- Right main member of a spraying drone's frame; it also houses the leads. 20,000 a year.
- Datum: beam's centre line, (x forward, z up), mm.
- Two arm roots, outer face, M6 right through: x 232, 342 and −146, −275, z ±28. Up to 200 N m each.
- Crossbeams, inner face, M5 driven from outside: (280, ±28), (−252, 28), (−244, −28).
- On top: M4 at x 308, 330, and 36, 84 (these two 7 inboard); M5 at −120.
- Underneath: M5 at 297, 349, −256, −308; M4 at −55, 25.
- M4, inner face: (−286, −14), (−297, −14), (−178, 15), (−174, −15), (50, ±15).
- M4, outer face: (142, −1), (137, 15), (−30, 15), (−26, −1).
- 25 mm lead openings: outer (303, −5), (−229, 6); inner (320, 0), (−290, 7). 12 mm: inner (200, 6).
- Wet, farm chemicals.

Everything bolts to one straight member that must also be a cable duct, so I extrude it in 6063 and drill it from four sides. The section is 28 x 76 mm with two webs. Arm bolts cross the small outer cells, which leaves a middle cell of 23 x 41.5 mm for leads.

With bolt rows 56 mm apart, 200 N m puts 200 / 0.056 / 2 = 1.8 kN on each M6, if it all bends across the beam. Top and bottom are 5 mm thick, so M4 and M5 threads are cut straight into them. The sides are only 2.5 mm, so they get 6 mm holes for rivet nuts. Opposite each crossbeam screw a 9 mm hole lets the screw and its key through.

The beam runs from x −312 to 356. That leaves the rearmost M5 only 4 mm from the sawn end, which needs a load test.

The model, in OpenSCAD:

```openscad
// Side beam right.

$fn = 96;
eps = 1;

CLEAR_5 = 5.5;
CLEAR_6 = 6.6;
CLEAR_8 = 9;
FRAME_DIP = 9;
BEAM_H = 76;
BEAM_W = 28;
BEAM_WALL = 2.5;
BEAM_FLANGE = 5;
BEAM_WEB_Z = 22;
BEAM_REAR = -312;
BEAM_FRONT = 356;
BEAM_TOP = BEAM_H / 2;
BOLT_LINE = 28;
CABLE_HOLE = 25;
FRONT_CROSS_X = 280;
REAR_CROSS_X = -248;
BEAM_INLETS = [[303, -5], [-229, 6]];   // x, z
BEAM_OUTLETS = [[320, 0], [-290, 7]];
SENSOR_WAY = [200, 6];
SENSOR_HOLE = 12;
RIVET_NUT_D = 6;
ARM_BOLTS = [232, 342, -275, -146];
CLIP_SCREWS = [[141.669, -0.699], [137.164, 14.654],    // front arm's clip; x, z
               [-29.841, 14.870], [-25.659, -0.574]];   // rear arm's clip
SOCKET_X = [323, -282];   // skid sockets, front and rear
SOCKET_SCREW = 26;
CELL_SPOT = [60, 7];   // weighing cell
CELL_SCREW = 24;
TANK_RAIL_X = 50;
TROUGH_SCREWS = [-55, 25];
BATTERY_X = -174;
RAIL_SCREW = 15;
LATCH_X = -120;
NOSE_SCREWS = [308, 330];
TAIL_SCREWS = [-286, -297];
TAIL_SCREW_Z = -14;


module rounded(width, height, r) {
    offset(r) square([width - 2 * r, height - 2 * r], center = true);
}

// A hole from z = 0 toward -z that ends in the drill's point.
module drill(d, depth) {
    r = d / 2;
    rotate_extrude()
        polygon([[0, eps], [0, -depth - 0.6 * r], [r, -depth], [r, eps]]);
}

// Places on the beam's faces, with z pointing out.
module outer(x, z) {
    translate([x, -BEAM_W / 2, z]) rotate([90, 0, 0]) children();
}

module inner(x, z) {
    translate([x, BEAM_W / 2, z]) rotate([-90, 0, 0]) children();
}

module top(x, y = 0) {
    translate([x, y, BEAM_TOP]) children();
}

module underside(x, y = 0) {
    translate([x, y, -BEAM_TOP]) rotate([180, 0, 0]) children();
}

module wall_hole(d) {
    drill(d, BEAM_WALL + 1);
}

module crossbeam_ports() {
    for (z = [-BOLT_LINE, BOLT_LINE]) {
        outer(0, z) wall_hole(CLEAR_8);
        inner(0, z) wall_hole(CLEAR_5);
    }
}

module rail_holes() {
    for (z = [-RAIL_SCREW, RAIL_SCREW])
        inner(0, z) wall_hole(RIVET_NUT_D);
}

// Outline and cells: bolts cross the outer two, cables run in the middle one.
module side_beam_section() {
    web = BEAM_WALL / 2;
    cells = [[-BEAM_WEB_Z + web, BEAM_WEB_Z - web],
             [BEAM_WEB_Z + web, BEAM_TOP - BEAM_FLANGE],
             [BEAM_FLANGE - BEAM_TOP, -BEAM_WEB_Z - web]];
    difference() {
        rounded(BEAM_W, BEAM_H, 2);
        for (c = cells)
            translate([0, (c[0] + c[1]) / 2])
                rounded(BEAM_W - 2 * BEAM_WALL, c[1] - c[0], 0.5);
    }
}

module side_beam_bores() {
    // arms
    for (x = ARM_BOLTS, z = [-BOLT_LINE, BOLT_LINE])
        outer(x, z) drill(CLEAR_6, BEAM_W + 1);

    // crossbeams
    translate([FRONT_CROSS_X, 0, 0]) crossbeam_ports();
    translate([REAR_CROSS_X, 0, 0]) rotate([0, -FRAME_DIP, 0]) crossbeam_ports();

    // cables
    for (p = BEAM_INLETS) outer(p[0], p[1]) wall_hole(CABLE_HOLE);
    for (p = BEAM_OUTLETS) inner(p[0], p[1]) wall_hole(CABLE_HOLE);
    inner(SENSOR_WAY[0], SENSOR_WAY[1]) wall_hole(SENSOR_HOLE);

    // rivet nuts in the thin walls: for tail tray, rails and clips
    for (x = TAIL_SCREWS) inner(x, TAIL_SCREW_Z) wall_hole(RIVET_NUT_D);
    // upright like the battery
    translate([BATTERY_X / cos(FRAME_DIP), 0, 0]) rotate([0, -FRAME_DIP, 0]) rail_holes();
    translate([TANK_RAIL_X, 0, 0]) rail_holes();
    for (p = CLIP_SCREWS) outer(p[0], p[1]) wall_hole(RIVET_NUT_D);

    // M4 threads in the flanges
    for (x = NOSE_SCREWS) top(x) drill(4, BEAM_FLANGE + 1.5);
    for (d = [-CELL_SCREW, CELL_SCREW])
        top(CELL_SPOT[0] + d, CELL_SPOT[1]) drill(4, BEAM_FLANGE + 1.5);
    for (x = TROUGH_SCREWS) underside(x) drill(4, BEAM_FLANGE + 1.5);

    // M5 threads in the flanges
    top(LATCH_X) drill(5, BEAM_FLANGE + 2);
    for (x = SOCKET_X, d = [-SOCKET_SCREW, SOCKET_SCREW])
        underside(x + d) drill(5, BEAM_FLANGE + 2);
}


difference() {
    translate([BEAM_REAR, 0, 0])
        rotate([90, 0, 90])
            linear_extrude(BEAM_FRONT - BEAM_REAR)
                side_beam_section();
    side_beam_bores();
}
```
